- Central body of a micro servo. Datum: underside z = 0, case centre x = y = 0, all axes at y = 0; mm.
- Frame opening 23.5 × 12.5. Cover joins at z 0, top case at 14.1; M1.4 screws at (±10.4, ±4.9).
- Motor: x −5.15, diameter 11.5, face z 13.1; its 2.32 pinion reaches 15.5.
- Gear pins, 1.2: x −0.25 and −5.9.
- First pin: 8.2 wheel from z 14.9. Second: gear with 5.8 hollow, resting on a 0.1 shim at z 17.75.
- Output, x 5.85: 5 × 1.5 bearing, top z 14.5, radial load up to 300 N, in a stall at the +100° stop; sensor 8.4 × 3 below z 11.5, pilot 4.16.
- Motor and sensor pegs, 1.44: 3.3 from their axes, towards −x and −y.
- Output stop: 30° sector, radius 3.95, z 15.65–16.65, centred at 210°; ±100°, 1.03 N m.
- Board top z −1.7; side notches 2.2 long at x 4.8, 8.4 apart. Cover inside: 10.4 wide.
- Dry air, 1.4 W heat; 10,000 yearly.

Pins and bearing must stay in line under load, so the body is milled from 6061-T6 and their seats are finished in one set-up.

The second pin stands almost over the motor shaft. A 5.4 mm bridge carries it above the pinion, 0.2 mm clear inside the hollow gear. The pin's hole ends 0.4 mm above the pinion's well.

An 11.54 mm motor bore would leave 0.23 mm of side wall, so a 3.2 mm window replaces it. The 0.7 mm raised deck pilots the top case.

The stop post spans 360 − 200 − 30 = 130°. At 3.25 mm mean radius it takes 317 N on 1.4 × 0.9 mm, about 250 MPa, which is close to yield.

Two tongues pilot the cover and carry the board, with keys in its notches. Five grooves, 0.4 mm deep, add some cooling area. Their floor swells by 0.15 mm at the motor end, which leaves 0.33 mm of wall.

The model, in CadQuery:

```python
"""Middle case. Its underside is z = 0; the Z_ heights count from the servo's underside, COVER_H lower."""

import cadquery as cq
from math import cos, radians, sin, sqrt, tan

LENGTH = 23
WIDTH = 12
CORNER_R = 1
COVER_H, MIDDLE_H, DECK_H = 4.6, 14.1, 0.7
Z_JOINT = COVER_H + MIDDLE_H
Z_DECK = Z_JOINT + DECK_H
EDGE, LEAD_IN = 0.1, 0.2  # broken edges at the seams; chamfers of seats and pilots
PILOT_PLAY = 0.02  # a side, between the case pieces
SCREW_X, SCREW_Y, SCREW_HOLE = 10.4, 4.9, 1.5
SCREWS = [(sx * SCREW_X, sy * SCREW_Y) for sx in (-1, 1) for sy in (-1, 1)]
OUTPUT_X = 5.85
CENTRE_X = OUTPUT_X - 6.1
END_X = CENTRE_X - 5.65
MOTOR_X = CENTRE_X - 4.9
TRAVEL = 100  # each way from neutral to the stops; the controller uses 90

LOW_WHEEL_TIP_D = 8.2
END_PLAY, PASSING = 0.05, 0.15  # under the top case; between gears that pass over each other
LOW_WHEEL_T = 0.6
HAT_WHEEL_T = 0.8
OUTPUT_WHEEL_T = 1.9
CROWN_T = 0.7
SHIM_T = 0.1
PIN_D = 1.2
PIN_PRESS = 0.01
Z_LOW_WHEEL = Z_DECK + SHIM_T
Z_HAT_WHEEL = Z_LOW_WHEEL + LOW_WHEEL_T + END_PLAY + PASSING
Z_HIGH_PINION = Z_HAT_WHEEL + HAT_WHEEL_T + PASSING
Z_HIGH_WHEEL = Z_HIGH_PINION + OUTPUT_WHEEL_T + PASSING
CROWN_H = Z_HIGH_WHEEL - PASSING - Z_HAT_WHEEL
Z_BRIDGE = Z_HAT_WHEEL + CROWN_H - CROWN_T - SHIM_T
Z_PIN_TIPS = 26.2
END_PIN_L = 5.5
LOWER_BEARING = (2, 5, 1.5)
SEAT_PRESS = 0.006
SEAT_MOUTH_D, Z_OUTPUT = 5.1, Z_DECK - 0.3  # the lower bearing lies sunk in the deck
RECESS_R, RECESS_W, RECESS_SPAN = 2.1, 2, 170  # in a shallow recess, which stops short of the post
STOP_R = 3.95
STOP_ANGLE = 210
STOP_SPAN = 30
DECK_INSET, DECK_SCALLOP_R, DECK_BLEND_R, DECK_BEVEL = 0.6, 1.4, 1.2, 30
GROOVES, GROOVE_W, GROOVE_PITCH, GROOVE_DEPTH, GROOVE_AT = 5, 1, 2, 0.4, 2.8
GROOVE_GAP, SAW_R = 6.8, 3  # the grooves run out on either side of the window, with the saw's radius
GROOVE_BOW = 0.15  # their floor swells by this much over the motor
WINDOW_W = 3.2
MOTOR_BORE = 11.54
Z_MOTOR_FACE = 17.7
BAY_END, BAY_W, BAY_R, Z_BAY_ROOF = 10.3, 8.6, 2, 16.1  # room for potentiometer and wires
BRIDGE_D, BRIDGE_GAP = 5.4, 0.15  # carries the end pin over the motor pinion
PINION_ROOM_D, Z_PINION_ROOM = 3.2, 20.3
POST_RADII, POST_H = (SEAT_MOUTH_D / 2, STOP_R), 1.75  # the stop sector meets its ends, with 250 MPa in a stall
POST_SPAN = 360 - 2 * TRAVEL - STOP_SPAN
TONGUE_X, TONGUE_L, TONGUE_H = 4.8, 6, 1.7  # they pilot the cover, and the board bears on their ends
KEY_L = 2
KEY_R = 0.4
KEY_H = 0.7
POT_SEAT_D, PEG_HOLE, PEG_HOLE_L, PEG_AT = 4.2, 1.5, 1, 3.3  # a peg each clocks motor and potentiometer
COVER_WALL = 0.8
TONGUE_SPAN = WIDTH - 2 * (COVER_WALL + PILOT_PLAY)


def level(z, x=0, y=0):
    return cq.Workplane("XY", origin=(x, y, z))


def polar(r, angle):
    return r * cos(radians(angle)), r * sin(radians(angle))


def rounded(length, width, r):
    return cq.Sketch().rect(length, width).vertices().fillet(r).reset()


def deck_outline():
    """The case's outline, drawn in and led round the four screws."""
    return (
        cq.Sketch()
        .rect(LENGTH - 2 * DECK_INSET, WIDTH - 2 * DECK_INSET)
        .push(SCREWS)
        .circle(DECK_SCALLOP_R, mode="s")
        .reset()
        .clean()
        .vertices()
        .fillet(DECK_BLEND_R)
        .reset()
    )


def groove_run_outs():
    """Where the saw's centre stops, left and right of the window."""
    run_out = sqrt(SAW_R**2 - (SAW_R - GROOVE_DEPTH) ** 2)
    return MOTOR_X - GROOVE_GAP / 2 - run_out, MOTOR_X + GROOVE_GAP / 2 + run_out


def groove(run_out_x, side, bow=0):
    """A groove round one end of the case (side -1 or 1), from run-out to run-out."""
    x, y = side * (LENGTH / 2 - GROOVE_DEPTH), WIDTH / 2 - GROOVE_DEPTH
    saw_y = y + SAW_R
    saw_end, saw_mid = run_out_x - side * SAW_R, run_out_x - side * SAW_R * sqrt(0.5)
    saw_mid_y = saw_y - SAW_R * sqrt(0.5)
    corner = CORNER_R * (1 - sqrt(0.5))
    outline = (
        level(GROOVE_AT)
        .moveTo(saw_end, saw_y)
        .threePointArc((saw_mid, saw_mid_y), (run_out_x, y))
        .lineTo(x - side * CORNER_R, y)
        .threePointArc((x - side * corner, y - corner), (x, y - CORNER_R))
    )
    if bow:
        outline = outline.threePointArc((x + side * bow, 0), (x, CORNER_R - y))
    else:
        outline = outline.lineTo(x, CORNER_R - y)
    return (
        outline.threePointArc((x - side * corner, corner - y), (x - side * CORNER_R, -y))
        .lineTo(run_out_x, -y)
        .threePointArc((saw_mid, -saw_mid_y), (saw_end, -saw_y))
        .lineTo(side * (LENGTH / 2 + 1), -saw_y)
        .lineTo(side * (LENGTH / 2 + 1), saw_y)
        .close()
        .extrude(GROOVE_W)
    )


def stop_post(z):
    """Part of a ring about the output, POST_SPAN degrees wide; the bearing's mouth trims its inside."""
    inner, outer = POST_RADII[0] - 0.5, POST_RADII[1]
    middle = STOP_ANGLE - 180
    start, end = middle - POST_SPAN / 2, middle + POST_SPAN / 2
    return (
        level(z, OUTPUT_X)
        .moveTo(*polar(inner, start))
        .threePointArc(polar(inner, middle), polar(inner, end))
        .lineTo(*polar(outer, end))
        .threePointArc(polar(outer, middle), polar(outer, start))
        .close()
        .extrude(POST_H)
    )


def recess(z):
    """An arc-shaped slot about the output, with round ends."""
    inner, outer = RECESS_R - RECESS_W / 2, RECESS_R + RECESS_W / 2
    start, end = STOP_ANGLE - RECESS_SPAN / 2, STOP_ANGLE + RECESS_SPAN / 2
    start_tip = cq.Vector(*polar(RECESS_R, start)) + cq.Vector(*polar(RECESS_W / 2, start - 90))
    end_tip = cq.Vector(*polar(RECESS_R, end)) + cq.Vector(*polar(RECESS_W / 2, end + 90))
    return (
        level(z, OUTPUT_X)
        .moveTo(*polar(outer, start))
        .threePointArc(polar(outer, STOP_ANGLE), polar(outer, end))
        .threePointArc((end_tip.x, end_tip.y), polar(inner, end))
        .threePointArc(polar(inner, STOP_ANGLE), polar(inner, start))
        .threePointArc((start_tip.x, start_tip.y), polar(outer, start))
        .close()
        .extrude(Z_OUTPUT - Z_DECK)
    )


def seat_mouth(z):
    """The bearing's mouth, up past the post; its seam lies in the recess."""
    return (
        level(z, OUTPUT_X)
        .circle(SEAT_MOUTH_D / 2)
        .extrude(Z_DECK - Z_OUTPUT + POST_H + 1)
        .rotate((OUTPUT_X, 0, 0), (OUTPUT_X, 0, 1), STOP_ANGLE)
    )


def pin_seats():
    """Place, mouth and floor of each."""
    return (END_X, Z_BRIDGE, Z_PIN_TIPS - END_PIN_L), (CENTRE_X, Z_DECK, Z_MOTOR_FACE)


def pin_seat(x, mouth, floor):
    """A pin's bore with its chamfered mouth."""
    r = (PIN_D - PIN_PRESS) / 2
    return (
        cq.Workplane("XZ", origin=(x, 0, -COVER_H))
        .polyline([(0, floor), (r, floor), (r, mouth - EDGE), (r + EDGE, mouth), (0, mouth)])
        .close()
        .revolve(360, (0, 0, 0), (0, 1, 0))
    )


deck = MIDDLE_H + DECK_H
case = (
    cq.Workplane("XY")
    .box(LENGTH, WIDTH, MIDDLE_H, centered=(True, True, False))
    .edges("|Z")
    .fillet(CORNER_R)
    .faces("|Z")
    .edges()
    .chamfer(EDGE)
)

# gear deck, which pilots the top case, with bridge and stop post
gear_deck = (
    level(MIDDLE_H)
    .placeSketch(deck_outline())
    .extrude(DECK_H)
    .faces(">Z")
    .edges()
    .chamfer(LEAD_IN, LEAD_IN * tan(radians(DECK_BEVEL)))
)
bridge = (
    level(deck, END_X)
    .circle(BRIDGE_D / 2)
    .extrude(Z_BRIDGE - Z_DECK)
    .cut(level(deck, CENTRE_X).circle(LOW_WHEEL_TIP_D / 2 + BRIDGE_GAP).extrude(Z_BRIDGE - Z_DECK + 1))
)
case = case.union(gear_deck).union(bridge).union(stop_post(deck))

# tongues that pilot the cover
case = case.union(level(-TONGUE_H, TONGUE_X).rect(TONGUE_L, TONGUE_SPAN).extrude(TONGUE_H))

# motor seat and bay
# the motor nearly fills the case's width: its bore opens into a window on either side
case = case.cut(level(0, MOTOR_X).circle(MOTOR_BORE / 2).extrude(Z_MOTOR_FACE - COVER_H))
case = case.cut(level(0, MOTOR_X).rect(WINDOW_W, WIDTH + 2).extrude(Z_MOTOR_FACE - COVER_H))
case = case.cut(
    level(-TONGUE_H, (MOTOR_X + BAY_END) / 2)
    .placeSketch(rounded(BAY_END - MOTOR_X, BAY_W, BAY_R))
    .extrude(Z_BAY_ROOF - COVER_H + TONGUE_H)
)

# keys for the board; room for the motor pinion; holes for the pegs
key_w = (TONGUE_SPAN - BAY_W) / 2
for side in (-1, 1):
    key = (
        level(-TONGUE_H, TONGUE_X, side * (BAY_W + key_w) / 2)
        .placeSketch(rounded(KEY_L, key_w, KEY_R))
        .extrude(-KEY_H)
        .faces("<Z")
        .edges()
        .chamfer(LEAD_IN)
    )
    case = case.union(key)
case = case.cut(level(0, MOTOR_X).circle(PINION_ROOM_D / 2).extrude(Z_PINION_ROOM - COVER_H))
case = case.cut(level(Z_BAY_ROOF - COVER_H, OUTPUT_X, -PEG_AT).circle(PEG_HOLE / 2).extrude(PEG_HOLE_L))
case = case.cut(level(Z_MOTOR_FACE - COVER_H, MOTOR_X - PEG_AT).circle(PEG_HOLE / 2).extrude(PEG_HOLE_L))

# seats of bearing, potentiometer and pins; the centre pin's goes right through the deck
case = case.cut(recess(deck))
case = case.cut(seat_mouth(Z_OUTPUT - COVER_H))
case = case.cut(
    level(deck, OUTPUT_X)
    .circle((LOWER_BEARING[1] - SEAT_PRESS) / 2)
    .extrude(-(Z_DECK - Z_OUTPUT + LOWER_BEARING[2]))
)
case = case.cut(level(deck, OUTPUT_X).circle(POT_SEAT_D / 2).extrude(-deck))
for x, mouth, floor in pin_seats():
    case = case.cut(pin_seat(x, mouth, floor))
case = case.cut(level(-1).pushPoints(SCREWS).circle(SCREW_HOLE / 2).extrude(deck + 2))

# cooling grooves
left, right = groove_run_outs()
left_groove, right_groove = groove(left, -1, GROOVE_BOW), groove(right, 1)
for k in range(GROOVES):
    case = case.cut(left_groove.translate((0, 0, k * GROOVE_PITCH)))
    case = case.cut(right_groove.translate((0, 0, k * GROOVE_PITCH)))

result = case
```
